In a robot's wrist, the inner ring of a thin crossed roller bearing must be clamped on a hub threaded M90 × 0.75, against a peak tilting moment of 120 N m. The ring's face is 96 mm across and the outer ring, which turns relative to it, begins at 100 mm; from that face the next wrist body, with a neck 89 mm inside and 95 mm outside, has its seat 5 mm away, and a fixed 101 mm bore surrounds the space. Two are used in each robot, 200 a year, in grease.

There are only 5 mm between bearing and neck, so the clamp is a plain ring nut 5 mm high. Its two faces touch both neighbours, and the neck that stands on it keeps it from unscrewing.

The outside is 98 mm, 1.5 mm clear of the surrounding bore. On the bearing side a 1.3 mm chamfer reduces the contact face to 95.4 mm, so it presses on the inner ring alone.

Four slots, 4 mm wide and 1.5 mm deep, take a pin spanner from the open side before the neck goes on.

The tilting moment is equal to an axial load of about 4 × 120 / 0.098 = 4.9 kN. On half the thread's cylinder over 4 mm, that is 9 MPa. Turned C45 is ample without hardening, and blackening suits the greased space.

The model, in CadQuery:

```python
"""Bearing nut."""

import cadquery as cq

CROSSED = (90, 106, 8)
thread, other = CROSSED[0], 98  # the threaded and the plain diameter
high = 5
edge = 1.3  # the chamfer that keeps it off the bearing's other ring
start = 0.2
NUT_SLOT = (4, 1.5)

# Bears with z = 0 on its bearing.
ring = (
    cq.Workplane("XY")
    .circle(other / 2)
    .circle(thread / 2)
    .extrude(high)
    .edges(cq.selectors.RadiusNthSelector(0))
    .chamfer(start)
    .faces("<Z")
    .edges(cq.selectors.RadiusNthSelector(-1))
    .chamfer(edge)
    .faces(">Z")
    .edges(cq.selectors.RadiusNthSelector(-1))
    .chamfer(0.3)
)

slot = (
    cq.Workplane("XY")
    .workplane(offset=high)
    .rect(2 * thread, NUT_SLOT[0])
    .extrude(-NUT_SLOT[1])
)
for turn in (0, 90):
    ring = ring.cut(slot.rotate((0, 0, 0), (0, 0, 1), turn))

result = ring
```
